Inside a servo motor, the front ball bearing must be held in its flange against a rearward push. Distances count rearward from the bearing's rear face.
- Bearing: 62 outside; the outer ring's flat runs from 52.4 to 60.8 across; seals and inner ring must stay free
- Flange: three blind M4 threads, 8 deep, on a 74 circle at 90°, 210° and 330°; their face lies 0.2 in front of the bearing's
- Shaft collar, 38 across, turns in the middle
- Coil ends begin at 5, from a diameter of 84.6 outward
- A rotor ring, 74 across, turns at 11; screw heads must clear it
- Push: 343 N
- Dry inside, up to 100 °C; 20,000 a year

A flat ring does this job, and a flat ring with three holes is a stamping. S355 is blanked, tumbled and zinc plated.

The inside is 54 mm: clear of the seals, yet it covers the outer ring's flat for 3.4 mm all round. Since the flange's face lies 0.2 mm in front of the bearing's, the screws pull the ring onto the bearing first and clamp it.

Each screw takes 343/3 = 114 N. The lever from screw to bearing is about 7 mm, so 0.8 N m bends the plate. Over some 20 mm of width, 4 mm of steel sees about 15 MPa from this push; tightening the screws adds to it.

That thickness leaves 1 mm to the coil ends. An M4 cap screw on a 1.2 mm spring washer ends at 9.2 mm, 1.8 short of the turning ring. The outside is 88 mm, with 4.5 mm screw holes.

The part in CadQuery (millimetres):

```python
"""Bearing retainer."""

import math
import cadquery as cq

CLEAR = {3: 3.4, 4: 4.5, 5: 5.5, 6: 6.6, 8: 9}
RETAINER_PCD = 74
RETAINER_ANGLES = (90, 210, 330)
RETAINER_OD, RETAINER_ID, RETAINER_T = 88, 54, 4


def polar(r, angle):
    return r * math.cos(math.radians(angle)), r * math.sin(math.radians(angle))


def on_circle(pcd, angles):
    return [polar(pcd / 2, a) for a in angles]


RETAINER_HOLES = on_circle(RETAINER_PCD, RETAINER_ANGLES)

retainer = (
    cq.Workplane("XY")
    .circle(RETAINER_OD / 2)
    .circle(RETAINER_ID / 2)
    .pushPoints(RETAINER_HOLES)
    .circle(CLEAR[4] / 2)
    .extrude(RETAINER_T)
)

result = retainer
```
